Below a machine's electrical cabinet is a stand that houses the lubrication unit. Its open front needs a closure that a fitter can take off.

Measured from the stand's centreline and the top of its floor plate:
- The stand is 1,120 mm wide. Flat steel lips, 3 mm thick and 28 mm wide, run up both sides of the opening; they can be tapped.
- The opening is 1,056 mm high, up to the cabinet's floor.
- To the right, a taller cabinet begins 560 mm from the centreline.
- The cabinet doors above must still swing freely.
- No load beyond a knock from a foot or a trolley.
- Removed a few times a year, by one person.
- Twelve a year.

It comes off only a few times a year, so hinges and a lock would be wasted. I use a panel with two folded edges on four M6 screws: 2 mm DC01, laser cut, bent and powder coated, about 19 kg.

It is 1,112 mm wide, which leaves 4 mm to the stand's edge and to the taller cabinet on the right. On each side it laps 24 mm onto the lip. The height is 1,052 mm, starting 2 mm above the floor plate and ending 2 mm below the cabinet's floor and so clear of the doors.

The screws sit 543 mm either side of the centreline, where they meet the lips 17 mm in from the outside. They are 100 mm above the floor plate and 100 mm below the cabinet. The lips back the panel's sides along their full height, but its top and bottom edges run free for 1,064 mm between them: on a flat panel, 100 N from a foot would push the lower edge in by 17 mm or more, even if the whole height bent with it. Nor would anything carry its 18 kg once the last screw was out, and it could drop 84 mm onto the fitter's feet. So both edges are folded back 20 mm, over 1,050 mm between the lips. A fold and the 20 mm of sheet next to it have a second moment of area of about 3,700 mm⁴, and 100 N bends them by 100 × 1,064³ / (48 × 210,000 × 3,700) = 3.2 mm. The lower fold lies 2 mm above the floor plate, which catches the panel. It doesn't stand there by itself: the fitter keeps a hand on its top, or it tips outward. Over the lips the panel stops 5 mm short of the folds' outer faces, so that the bends don't tear it. The corners have a 3 mm radius.

The part in CadQuery (millimetres):

```python
"""Stand panel.

z = 0 is the underside of the cabinet's floor, 1,056 mm above the top of the stand's floor plate.
The panel's back lies on the lips at y = 0, and its front looks toward -y.
Its top and bottom edges are folded back between the lips.
"""

import cadquery as cq

SHEET = 2
CABINET_HALF = 560
CABINET_STAND = 1140
CABINET_FOOT = 80
BAY_Z = (CABINET_FOOT + 4 - CABINET_STAND, 1300)
M6_CLEARANCE = 6.6
PANEL_Z = (BAY_Z[0] + 2, -2)  # the floor plate catches the lower fold
PANEL_HEIGHT = PANEL_Z[1] - PANEL_Z[0]
FOLD = 20  # behind the panel's back
FOLD_LENGTH = 1050  # the lips are 1,064 apart
BEND = 2  # inner radius
FOLD_RELIEF = 5  # the sides stop short of the bends


def both(half, about=0):
    return (about - half, about + half)


def grid(us, vs):
    return [(u, v) for u in us for v in vs]


def fold_block(height, depth, r):
    """A block from the folds' rear edges forward, with its upper and lower front edges rounded."""
    return (
        cq.Workplane("XZ", origin=(0, FOLD, sum(PANEL_Z) / 2))
        .rect(FOLD_LENGTH, height)
        .extrude(depth)
        .faces("<Y")
        .edges("|X")
        .fillet(r)
    )


STAND_SCREWS = grid(both(CABINET_HALF - 17), (BAY_Z[0] + 100, -100))

panel = (
    cq.Workplane("XZ")
    .center(0, sum(PANEL_Z) / 2)
    .rect(2 * (CABINET_HALF - 4), PANEL_HEIGHT - 2 * FOLD_RELIEF)
    .extrude(SHEET)
    .edges("|Y")
    .fillet(3)
)

# The middle of the panel with both folds
folds = fold_block(PANEL_HEIGHT, FOLD + SHEET, BEND + SHEET).cut(fold_block(PANEL_HEIGHT - 2 * SHEET, FOLD, BEND))

# Clearance holes
holes = cq.Workplane("XZ").pushPoints(STAND_SCREWS).circle(M6_CLEARANCE / 2).extrude(SHEET)

result = panel.union(folds).cut(holes)
```
